A box on the front of a freezer door covers its latch. Its underside needs a fixed floor that also carries the key lock; the box is lowered on to it later.

Zero is where the door's front face meets its free edge. The box's outside runs from 60 mm beyond that edge to 278 mm inward, and 37 mm out from the face. Its wall is 1.5 mm thick, and its upright front corners are rounded to 3 mm. The door's skin is 1 mm painted steel.

The lock is centred 5.5 mm inward and 23 mm out. Its 19 mm threaded barrel has two flats 16 mm apart, facing sideways, and a nut of 22 mm across flats. The key's torque on the floor is about 0.1 N m. When the latch is locked, a 200 N pull on its lever also pushes the lock's tongue up with about 440 N, until the tongue meets a fixed stop 1 mm above it.

Beyond the free edge the latch lever swings up to a line 14 mm behind the face's plane. A moving cam passes there 2 mm above the floor, so nothing may stand up. Lab air, ethanol wipes, 1,500 a year.

The floor has to hang from the door's face, because the box comes off. I use 2 mm DC01, laser-cut with one bend. An 18 mm upstand lies flat on the skin for welding, and the part is then powder coated with the door.

The plate is 338 mm long and 37 mm deep, to match the box's outline. Its two front corners are rounded to 3 mm like the box's, since square ones would stand 1.2 mm out past them, at hand height. The upstand is shorter, 265 mm, and starts 8 mm inward from the free edge. Beyond the edge the floor is therefore a plain strip. It ends 4 mm in front of the face's plane, which leaves about 18 mm to the lever's sweep and nothing for the cam to strike.

The lock's hole is a 19.2 mm circle with flats 16.2 mm apart, so the barrel cannot turn with the key. Its nut stays about 6 mm clear of the bend. Toward the front the nut's corners reach 12.7 mm from the lock's centre, but the inside of the box's wall is only 12.5 mm away. I therefore have the nut tightened with a flat to the front, which leaves 1.5 mm. The key's load is tiny, and 2 mm gives the nut a firm seat. The pull on the locked lever is not tiny: 440 N at 19 mm from the bend is 8.4 N m, and even spread over 40 mm of the floor's length that makes about 310 MPa, above DC01's yield of at most 280 MPa. As the lock is drawn, its washer holds the tongue down, and the floor bends for good before the stop takes the pull. I have therefore asked the tongue's designer for a ring 1.5 mm high and at most 7 mm across, between the end of the lock's 7 mm square and the washer that holds the tongue. The door must not be built without this ring, which leaves the tongue free to rise the 1 mm to the stop without pulling on the floor. The push comes about 6 mm beyond the stop's edge, and the lock's far side bears about 20 mm inside it, so some 130 N then presses the lock down. That is 2.5 N m, or about 95 MPa over the same 40 mm, which DC01 bears.

CAD program (build123d, mm):

```python
"""Housing floor.

x runs from the middle of the door's width, with the free edge at -413; y is -118 at the door's front face
and falls outward; z is up from the floor's top.
"""

from build123d import *

UP = (0, 0, 1)
CUT = Mode.SUBTRACT
WIDTH = 826
HW = WIDTH / 2
DOOR_OUT = -118
BOX_X = (-473, -135)
BOX_Y = (-155, 80)
BOX_FLOOR = 2
LOCK = (-407.5, -141)


def block(xs, ys, zs, mode=Mode.ADD):
    with Locations((sum(xs) / 2, sum(ys) / 2, sum(zs) / 2)):
        Box(*(abs(b - a) for a, b in (xs, ys, zs)), mode=mode)


def folded(plane, corners, t, span, radius=None):
    """Sheet that lies left of a line of corners, bent at a radius of one thickness."""
    r, points, sign = radius or t, [Vector(p) for p in corners], sum(plane.z_dir)
    left = [Vector(UP).cross(b - a).normalized() for a, b in zip(points, points[1:])]
    with BuildSketch(plane.offset(sign * span[0])) as section:
        with BuildLine():
            for depth in (0, t):
                arc = [points[0] + left[0] * depth]
                for p, a, b in zip(points[1:], left, left[1:]):
                    start, bend = arc[-1], r + t if a.cross(b).Z > 0 else -r
                    centre = p + (a + b) * (bend / (1 + a.dot(b)))
                    arc = [centre - n * (bend - depth) for n in (a, (a + b).normalized(), b)]
                    Line(start, arc[0])
                    ThreePointArc(*arc)
                Line(arc[-1], points[-1] + left[-1] * depth)
            for k in (0, -1):
                Line(points[k], points[k] + left[k] * t)
        make_face()
    extrude(section.sketch, span[1] - span[0], dir=plane.z_dir * sign)


with BuildPart() as floor:
    folded(Plane.YZ, [(BOX_Y[0], -BOX_FLOOR), (DOOR_OUT, -BOX_FLOOR), (DOOR_OUT, 16)], BOX_FLOOR, (-HW + 8, BOX_X[1] - 5))
    block(BOX_X, (BOX_Y[0], DOOR_OUT - 2 * BOX_FLOOR), (-BOX_FLOOR, 0))
    fillet(floor.edges().filter_by(Axis.Z).group_by(Axis.Y)[0], 3)  # front corners, flush with the box's
    with BuildSketch():  # double-flat hole of a 19 mm cam lock, whose nut is tightened with a flat to the front
        with Locations(LOCK):
            Circle(9.6)
            Rectangle(16.2, 20, mode=Mode.INTERSECT)
    extrude(amount=-BOX_FLOOR, mode=CUT)

result = floor.part
```
